- Centre of an omni wheel, 210 mm across, on an outdoor robot; 200 a year.
- Datum: the wheel's axis and mid-plane, outboard positive.
- Eleven roller forks, evenly spaced. Each has a round foot of 7 mm at radius 44.5, on a stem 3.4 mm thick, and is 26 mm wide. The forks widen from radius 64.4.
- A 3 mm clamp ring on each face, bore 42.4 mm, with three M4 screws at radius 30, holds the forks sideways.
- Two ball bearings 15 × 32 × 9, at −13 to −4 and 1 to 10, then a circlip 32 × 1.2.
- A cap with a 32 mm press spigot closes the outboard end at 25.5.
- Load: 75 N upright, triple in jolts, shifting from fork to fork.

Eleven round sockets with narrow necks would be slow to mill, and a year needs 2,200 of them. I put them into an extruded 6063 section, together with three curved voids that save weight. The price is a die for less than 10 m of bar a year, so one run lasts for years.

The necks are 3.9 mm wide and the sockets 7.3 mm, so a lip of 1.7 mm on each side holds a fork's foot against pulling out. The sockets are extruded 0.8 mm under size and drilled to fit. A countersink of 8.7 mm on the inboard face guides the feet in.

The body is turned to 102 mm diameter and 25.8 mm width. That is 0.2 mm less than the forks, so the rings clamp the forks and not the hub. The 31.98 mm bore seats both bearings between a 3 mm shoulder and the circlip's groove, and runs on to take the cap.

The part in build123d (millimetres):

```python
"""Omni hub."""

import math
from build123d import *

SIDES = (1, -1)  # outboard, inboard


def polar(radius, degrees, x=0, y=0):
    return x + radius * math.cos(math.radians(degrees)), y + radius * math.sin(math.radians(degrees))


ROLLERS = 11
FORK_W = 26
FORK_STEM = 3.4
FOOT_AT = 44.5
HUB_HALF, SOCKET_D, SOCKET_MOUTH = FORK_W / 2 - 0.1, 7.3, 8.7  # narrower than the forks, so that the rings clamp these
OMNI_HUB = [(14, -16), (20.5, -16), (21, -15.5), (21, -HUB_HALF), (51, -HUB_HALF), (51, HUB_HALF), (21, HUB_HALF), (21, 25), (20.5, 25.5), (16.5, 25.5), (15.99, 25), (15.99, 11.3), (16.85, 11.3), (16.85, 10), (15.99, 10), (15.99, -13), (14, -13)]
HUB_SCREW_R, HUB_THREAD, HUB_VOID_D = 30, 10, 14
HUB_SCREWS = [polar(HUB_SCREW_R, 120 * k) for k in range(3)]
CUT = Mode.SUBTRACT


def facing(point, way, across=None):
    """The place at point whose Z looks along way."""
    return Plane(origin=point, x_dir=across, z_dir=way).location


def outline(corners):
    """A face from corners (u, v) or (u, v, radius)."""
    ring = corners if sum(a[0] * b[1] - a[1] * b[0] for a, b in zip(corners, [*corners[1:], corners[0]])) > 0 else corners[::-1]
    runs = []
    for before, here, after in zip([ring[-1], *ring], ring, [*ring[1:], ring[0]]):
        p = Vector(*here[:2])
        if len(here) == 2:
            runs.append([p])
            continue
        a, b = (Vector(*before[:2]) - p).normalized(), (Vector(*after[:2]) - p).normalized()
        half = math.radians(a.get_angle(b)) / 2
        back = here[2] / math.tan(half)
        runs.append([p + a * back, p + (a + b).normalized() * (here[2] / math.sin(half) - here[2]), p + b * back])
    with BuildSketch() as sketch:
        with BuildLine():
            for run, following in zip(runs, [*runs[1:], runs[0]]):
                if len(run) == 3:
                    ThreePointArc(*run)
                Line(run[-1], following[0])
        make_face()
    return sketch.sketch


def turned(profile):
    """A solid of revolution about Z from corners (r, z)."""
    with BuildPart() as piece:
        with BuildSketch(Plane.XZ):
            add(outline(profile))
        revolve(axis=Axis.Z)
    return piece.part


def bores(diameter, depth, places):
    """Drills that enter at each place against its Z."""
    return [place * Solid.make_cylinder(diameter / 2, depth, Plane.XY.offset(-depth)) for place in places]


def omni_hub_section():
    with BuildSketch() as section:
        Circle(OMNI_HUB[4][0])
        with PolarLocations(FOOT_AT, ROLLERS):
            Circle(SOCKET_D / 2 - 0.4, mode=CUT)
            Rectangle(10, FORK_STEM + 0.5, align=(Align.MIN, Align.CENTER), mode=CUT)
        with PolarLocations(0, len(HUB_SCREWS)):
            SlotArc(Edge.make_circle(HUB_SCREW_R, start_angle=30, end_angle=90), HUB_VOID_D, mode=CUT)
    return section.sketch


HUB_HOLES = [facing((x, y, side * HUB_HALF), (0, 0, side)) for side in SIDES for x, y in HUB_SCREWS]
HUB_SOCKETS = [facing((*polar(FOOT_AT, 360 * k / ROLLERS), -HUB_HALF), (0, 0, -1)) for k in range(ROLLERS)]

with BuildPart() as hub:
    extrude(omni_hub_section(), amount=HUB_HALF, both=True)
    with Locations(*HUB_SOCKETS):
        CounterSinkHole(SOCKET_D / 2, SOCKET_MOUTH / 2, counter_sink_angle=90)
    Cylinder(20, FORK_W, mode=CUT)
    add(turned([p for p in OMNI_HUB if p[0] < HUB_SCREW_R]))
    add(bores(4, HUB_THREAD, HUB_HOLES), mode=CUT)  # M4

result = hub.part
```
